Underside of a 155 g camera drone: it closes the body, holds two modules and lands on the floor. Millimetres, x sideways, y rearward, z up from the ground.

- The frame's underside is at z 13.6. It spans y ±52, and is 38.8 wide in front and 31.1 behind y -10, but for the rear hinge ledges, which widen it to 57 from y 18 to 50.
- Three frame bosses end at z 10.7, at (0, -41) and (±11.2, 27), cored for 1.4 screws.
- Video module: board 17 x 32 x 0.8, centred at (0, 8). Its can hangs 1.8 below and its front sockets 2.4. It gives off up to 0.8 W, and its leads leave forward.
- Downward camera: 7.2 square, 2.8 high, at (0, -18), with a 4.4 lens.
- Both modules are glued to this part.
- The battery's latch is a tongue 12 wide, with its underside at z 10.6, that runs out through the rear wall. Under it is a barb 8 wide, from z 10.6 down to 9.6, with its square rear face at y 50.2. It must catch here and lift free.
- With the arms open, a leg under each front rotor also reaches the ground, near (±90, -74), and keeps the craft from tipping sideways.
- Yearly quantity: 100,000.

I treat this as a shallow tray with everything standing on its floor, so it can be injection moulded in ABS with the tool opening straight up and down. Walls are 1.1 mm and the floor's underside is at z 8.2. Four hollow feet reach the ground, the front and rear pairs 73 mm apart.

The video module runs warm, so its board lies on four stepped ribs at z 12.4. That leaves 1.3 mm of air between its can and five long slots in the floor, and two more slots lie outside it. The front stops stand beside the sockets and leave the leads a free way.

A square fence with 0.05 mm to spare on each side sets the downward camera over a 4.6 mm window. At the rear, a sill rises to z 10.5 just behind the barb. It holds 0.9 mm of the barb's height, and the latch comes free when it is lifted by more than that. The screw heads are sunk.

The model, in CadQuery:

```python
"""Belly cover. A tray for the video module and the downward camera, with four feet."""

import math
import cadquery as cq

WALL = 1.1
PLAY = 0.15
SMALL_CLEAR = 1.6
SMALL_HEAD = 3.1
FLOOR_Z = 13.6
FRAME_REAR = 52
BELLY_SCREWS = [(0, -41), (11.2, 27)]
BELLY_Z, FEET = 8.2, [(8.5, -30), (10.3, 43)]
FLOW_Y, VIDEO_Y = -18, 8
VIDEO, VIDEO_Z = (17, 32, 0.8), 12.4  # its can hangs 1.3 over the vents
PACK_LOW = 14.8
LATCH_Y = 50.2
LATCH_WIDTH = 12
LATCH_T = 2
LATCH_GAP = 2.2
LATCH_LOW = PACK_LOW - LATCH_GAP - LATCH_T


def tan(degrees):
    return math.tan(math.radians(degrees))


def both(half):
    """A whole outline from its +x half."""
    return [*half, *((-p[0], *p[1:]) for p in half[::-1] if p[0])]


def block(x0, x1, y0, y1, z0, z1, draft=0.0):
    return (
        cq.Workplane("XY", origin=((x0 + x1) / 2, (y0 + y1) / 2, z0))
        .rect(x1 - x0, y1 - y0)
        .extrude(z1 - z0, taper=draft)
    )


def post(x, y, d, z0, z1, draft=0.0):
    """A round boss or hole of diameter d at z0, narrowing toward z1 by the draft."""
    return cq.Workplane("XY", origin=(x, y, z0)).circle(d / 2).extrude(z1 - z0, taper=draft)


def belly_outline(by):
    """The belly's outline, moved inward."""
    shift = by * math.tan(math.atan2(17 - 14.6, 24 - 10) / 2)  # of the corners where the sides bend
    points = both([
        (17 - by, -47 + by),
        (17 - by, -24 - shift),
        (14.6 - by, -10 - shift),
        (14.6 - by, FRAME_REAR - by),
    ])
    return (
        cq.Sketch()
        .polygon([*points, points[0]])
        .vertices("<Y or >Y")
        .fillet(3 - by)
        .reset()
        .vertices(cq.selectors.BoxSelector((-20, -28, -1), (20, -20, 1)))
        .fillet(6 - by)
        .reset()
        .vertices(cq.selectors.BoxSelector((-20, -14, -1), (20, -6, 1)))
        .fillet(6 + by)
        .reset()
    )


def belly_body(z, by, draft=8):
    """The outline (moved in by `by`) at the floor, narrowing down to z by the draft."""
    height = FLOOR_Z - z
    return (
        cq.Workplane("XY", origin=(0, 0, z))
        .placeSketch(
            belly_outline(by + height * tan(draft)),
            belly_outline(by).moved(cq.Location(cq.Vector(0, 0, height))),
        )
        .loft(ruled=True)
    )


def foot(z0, z1, by=0.0):
    outline = cq.Sketch().rect(4.8 - 2 * by, 8.8 - 2 * by).vertices().fillet(2.1 - by).reset()
    return cq.Workplane("XY", origin=(0, 0, z0)).placeSketch(outline).extrude(z1 - z0, taper=2)


def latch_notch(out):
    """The gap in the belly's rear wall; the latch's barb catches in front of its sill."""
    return block(-LATCH_WIDTH / 2 - 0.6, LATCH_WIDTH / 2 + 0.6, FRAME_REAR - 3, FRAME_REAR + out, LATCH_LOW - 0.1, FLOOR_Z + 1)


belly = belly_body(BELLY_Z, 0).cut(belly_body(BELLY_Z + WALL, WALL))

for x, y in both(FEET):
    belly = belly.union(foot(BELLY_Z + 0.3, 0).translate((x, y, 0)))
    belly = belly.cut(foot(BELLY_Z + WALL, 1.3, WALL).translate((x, y, 0)))

for x, y in both(BELLY_SCREWS):
    belly = (
        belly.union(post(x, y, SMALL_HEAD + 2, BELLY_Z + 0.5, BELLY_Z + 2.5, 2))
        .cut(post(x, y, SMALL_HEAD, BELLY_Z, BELLY_Z + 1.4, 2))
        .cut(post(x, y, SMALL_CLEAR, BELLY_Z, BELLY_Z + 3))
    )

# Fence round the downward camera, its window and the vents
fence = block(-4.9, 4.9, FLOW_Y - 4.9, FLOW_Y + 4.9, BELLY_Z + 0.5, BELLY_Z + WALL + 1.4).cut(
    block(-3.65, 3.65, FLOW_Y - 3.65, FLOW_Y + 3.65, BELLY_Z + WALL, FLOOR_Z)
)
window = post(0, FLOW_Y, 2 * 2.3, BELLY_Z, BELLY_Z + WALL)
vents = (
    cq.Workplane("XY", origin=(0, VIDEO_Y, BELLY_Z))
    .rarray(2.6, 1, 5, 1)
    .slot2D(VIDEO[1] - 3, 1.4, 90)
    .extrude(WALL)
)
outer_vents = (
    cq.Workplane("XY", origin=(0, VIDEO_Y, BELLY_Z))
    .pushPoints(both([(11.8, 0)]))
    .slot2D(VIDEO[1] - 8, 1.4, 90)
    .extrude(WALL)
)
belly = belly.union(fence).cut(window).cut(vents).cut(outer_vents)

# The video module's board lies on four stepped ribs, between stops; air passes under it and out by the outer slots
x, y, floor = VIDEO[0] / 2, VIDEO[1] / 2, BELLY_Z + 0.5
for way, stop in ((1, (x - 3.4, x - 0.4)), (-1, (x - 1.2, x + 1.4))):  # the front stops stand beside its sockets
    at = VIDEO_Y + way * (y - 2)
    for rib in (
        block(x - 0.85, x + 0.5, at - 0.65, at + 0.65, floor, VIDEO_Z, 0.55),
        block(x + 0.1, x + 1.4, at - 1, at + 1, floor, VIDEO_Z + VIDEO[2], 0.55),
        block(*stop, *sorted(VIDEO_Y + way * (y + d) for d in (0.1, 1.4)), floor, VIDEO_Z + VIDEO[2], 0.55),
    ):
        belly = belly.union(rib).union(rib.mirror("YZ", (0, 0, 0)))

# The latch's sill, and the notch over it
belly = belly.union(block(-LATCH_WIDTH / 2, LATCH_WIDTH / 2, LATCH_Y + PLAY, FRAME_REAR - 1, floor, LATCH_LOW))
belly = belly.cut(latch_notch(2))

result = belly
```
